- The level end of a four-link camera lift: it holds a camera head on a tubular neck, and a lamp below.
- Datums: the neck's axis (z = 0) and the front face against the neck's flange (x = 0, rear positive).
- Neck: 33.96 mm diameter with a 50 mm flange. A nut, 54 mm across, pulls on the rear face at x = 24. A 4 mm pin stands up from the neck at x = 2.2 and must stop it turning.
- Head: it turns about the neck's axis from x = -10 forward, 97 mm across as far as x = -30 and widening to 108 mm at x = -40. What reaches forward to the lamp must pass below it.
- Link pivots, both sides: x 13, z -31 and x -28, z -66. Flanged bushes, 12 mm outside, 9 mm long under a 0.9 mm flange; links' inner faces 76 mm apart.
- Lamp: flat seat at x = -38, two M5 threads 17 mm either side at z -69, and a lead entry at z -70.
- A hose nipple, M12 x 1.5, feeds the lamp from behind.
- Load: head and lamp tilt it forward with about 5 N m.
- Sewage; 60 a year.

Four pivots, the neck's bore and the lamp's seat must keep their places to each other, or the picture leans and the links bind. One block of 6061 does that. Each side's two bush seats are reamed in one set-up.

With the arm folded, the link lines are 36 mm apart, so 5 N m puts 5 / 0.0364 = 137 N along them, about 70 N a pivot. On a 10 mm pin in a 10 mm bush that is 0.7 MPa.

A 24 mm thick upright holds the neck in a 34 mm bore under a rounded crown of 32 mm radius. A slot in its front face catches the neck's pin. The foot reaches forward to the lamp's seat. Most of the foot and the round pads at the upper pivots stand out to 37 mm from the middle, so the bush flanges fill the last millimetre but for 0.1 mm of play, and the links run clear of the rest.

Two long M5 holes pass through the foot, their heads sunk from behind. The M12 port opens between them into a 7.5 mm way to the lamp.

The part in FreeCAD (millimetres):

```python
"""Camera carrier."""

from math import radians, tan
import FreeCAD as App
import Part
from FreeCAD import Vector

FORE = Vector(-1, 0, 0)
AFT = Vector(1, 0, 0)
SIDES = (-1, 1)  # left, right
PITCH = {2: 0.4, 2.5: 0.45, 3: 0.5, 4: 0.7, 5: 0.8, 6: 1, 8: 1.25, 10: 1, 12: 1.5, 22: 1, 24: 1.5, 30: 1.5, 52: 1}
CLEARANCE = {2: 2.4, 2.5: 2.9, 3: 3.4, 4: 4.5, 5: 5.5, 6: 6.6, 8: 9}
COUNTERBORE = {2.5: 5, 3: 6, 4: 8, 5: 10}
PORT = 12
LAMP_WAY = (-40.2, 7.5)
STAGGER_X = -41
STAGGER_Z = -35
BUSH_D = 12
BUSH_LENGTH = 10
TOWER_HALF = 37
CARRIER_PIN = (13, -31)
CARRIER_T, CARRIER_HALF, CARRIER_FOOT, FOOT_Z = 24, 32, (-38, 19), (-79, -56)
NECK_D = 34
INDEX_PIN, INDEX_X = (4, 30), 2.2
LAMP_PORT_Z = -70
LAMP_BOLTS = [(s * 17, -69) for s in SIDES]
LAMP_BOLT_SEAT = 3


def on_x(x, spots):
    return [Vector(x, y, z) for y, z in spots]


def on_y(y, spots):
    return [Vector(x, y, z) for x, z in spots]


def holes(points, way, d, depth, point=False):
    """Holes in a face that looks along way; with point, a blind one ends in the drill's point."""
    tools = []
    for p in points:
        tools.append(Part.makeCylinder(d / 2, depth, p, way * -1))
        if point:
            tools.append(Part.makeCone(d / 2, 0, d / 2 / tan(radians(59)), p - way * depth, way * -1))
    return tools


def lead_in(points, way, d, size=0.5):
    return [Part.makeCone(d / 2 + size, d / 2, size, p, way * -1) for p in points]


def tapped(points, way, size, depth, point=True):
    """Blind threads, drilled two pitches deeper."""
    return (holes(points, way, size, depth)
            + holes(points, way, size - PITCH[size], depth + 2 * PITCH[size], point))


def counterbored(points, way, size, depth, seat):
    return holes(points, way, CLEARANCE[size], depth) + holes(points, way, COUNTERBORE[size], seat)


def bush_seats(spots, half):
    tools = []
    for s in SIDES:
        way = Vector(0, s, 0)
        tools += holes(on_y(s * half, spots), way, BUSH_D, BUSH_LENGTH, point=True)
        tools += lead_in(on_y(s * half, spots), way, BUSH_D)
    return tools


CARRIER_PINS = [CARRIER_PIN, (CARRIER_PIN[0] + STAGGER_X, CARRIER_PIN[1] + STAGGER_Z)]

(toe, heel), (sole, instep) = CARRIER_FOOT, FOOT_Z

left, right = Vector(0, -CARRIER_HALF, 0), Vector(0, CARRIER_HALF, 0)
outline = Part.Wire([
    Part.Arc(right, Vector(0, 0, CARRIER_HALF), left).toShape(),
    Part.LineSegment(left, Vector(0, -CARRIER_HALF, instep)).toShape(),
    Part.LineSegment(Vector(0, -CARRIER_HALF, instep), Vector(0, CARRIER_HALF, instep)).toShape(),
    Part.LineSegment(Vector(0, CARRIER_HALF, instep), right).toShape(),
])
plate = Part.Face(outline).extrude(Vector(CARRIER_T, 0, 0))
foot = Part.makeBox(heel - toe, 2 * CARRIER_HALF, instep - sole, Vector(toe, -CARRIER_HALF, sole))

# pads for the links' bushes
corners = [(toe, sole), (heel, sole), (heel, sole + 6), (0, instep), (toe, instep), (toe, sole)]
low_pad = Part.Face(Part.makePolygon(on_y(-TOWER_HALF, corners))).extrude(Vector(0, 2 * TOWER_HALF, 0))
high_pad = Part.makeCylinder(9.5, 2 * TOWER_HALF, Vector(CARRIER_PIN[0], -TOWER_HALF, CARRIER_PIN[1]), Vector(0, 1, 0))

carrier = plate.fuse(foot).removeSplitter()
carrier = carrier.fuse(low_pad).fuse(high_pad).removeSplitter()

cuts = bush_seats(CARRIER_PINS, TOWER_HALF)
cuts += holes([Vector(0, 0, 0)], FORE, NECK_D, CARRIER_T)
cuts += lead_in([Vector(0, 0, 0)], FORE, NECK_D)
slot_width = INDEX_PIN[0] + 0.05
cuts.append(Part.makeBox(2 * INDEX_X, slot_width, 40, Vector(0, -slot_width / 2, 0)))  # the slot that clocks the neck
cuts += counterbored(on_x(heel, LAMP_BOLTS), AFT, 5, heel - toe, heel - LAMP_BOLT_SEAT)
cuts += tapped([Vector(heel, 0, LAMP_PORT_Z)], AFT, PORT, 10.5)
cuts += holes([Vector(heel, 0, LAMP_PORT_Z)], AFT, LAMP_WAY[1], heel - toe)
for tool in cuts:
    carrier = carrier.cut(tool)

result = carrier.removeSplitter()
Part.show(result)
```
